A drone's cargo case slides forwards out of its tray. At each front corner a small bar has to block it in flight and swing up out of the way by hand. Datum: the bar's pivot, which runs fore and aft.

- The pivot is a shoulder screw, 8 mm in diameter with a 16 mm shoulder. A wave spring and a washer take 4 mm of that length and press with 80 N, for friction.
- A flat ledge lies 9 mm below the pivot, from 9 mm inboard to 7 mm outboard. It should stop the bar both level and upright.
- The case's foot has a rounded corner; its flat front starts 35 mm inboard of the pivot.
- If the case's other lock is left open, each bar may take 118 N forwards.
- Gloved hands, mud and rain. 120 a year.

Two stops from one ledge is the interesting part. I put the bar's underside and its end face both 9 mm from the pivot, so either lies flat on the ledge. The corner between them is rounded to 9 mm and rolls past; the opposite corner stays square, so the bar can't turn on beyond upright.

The arm reaches 49 mm inboard, which covers 14 mm of the foot's flat front. The shoulder leaves 12 mm for the thickness. With 118 N at the very tip, the section beside the 8.3 mm hole carries 118 x 49 / 233 = 25 MPa, about half of what PA12 bears. From 18 mm high at the pivot the arm tapers to 11 mm at the tip, with 3 mm radii for the fingers.

It is printed in PA12 powder with the arm lying in the layers, so that bending doesn't pull them apart. The same piece serves both corners.

The model, in FreeCAD:

```python
"""Keeper. Turns about y; lying along -x it bars the case's foot."""

import FreeCAD as App
import Part
from FreeCAD import Vector

PIVOT_D = 8
KEEPER = (58, 18, 12)


def rounded(shape, radius, *points):
    edges = [
        e for e in shape.Edges
        if any(e.CenterOfMass.distanceToPoint(Vector(x, 0, z)) < 1e-4 for x, z in points)
    ]
    return shape.makeFillet(radius, edges)


length, height, thickness = KEEPER
h = height / 2
side = [(h - length, -h), (h, -h), (h, h), (-18, h), (h - length, 2)]
outline = Part.makePolygon([Vector(x, -thickness / 2, z) for x, z in side + side[:1]])
part = Part.Face(outline).extrude(Vector(0, thickness, 0))
part = rounded(part, h - 0.01, (h, -h))
part = rounded(part, 3, (h - length, -h), (h - length, 2))

pivot = Part.makeCylinder(
    (PIVOT_D + 0.3) / 2, thickness + 2, Vector(0, -thickness / 2 - 1, 0), Vector(0, 1, 0)
)

result = part.cut(pivot)
Part.show(result)
```
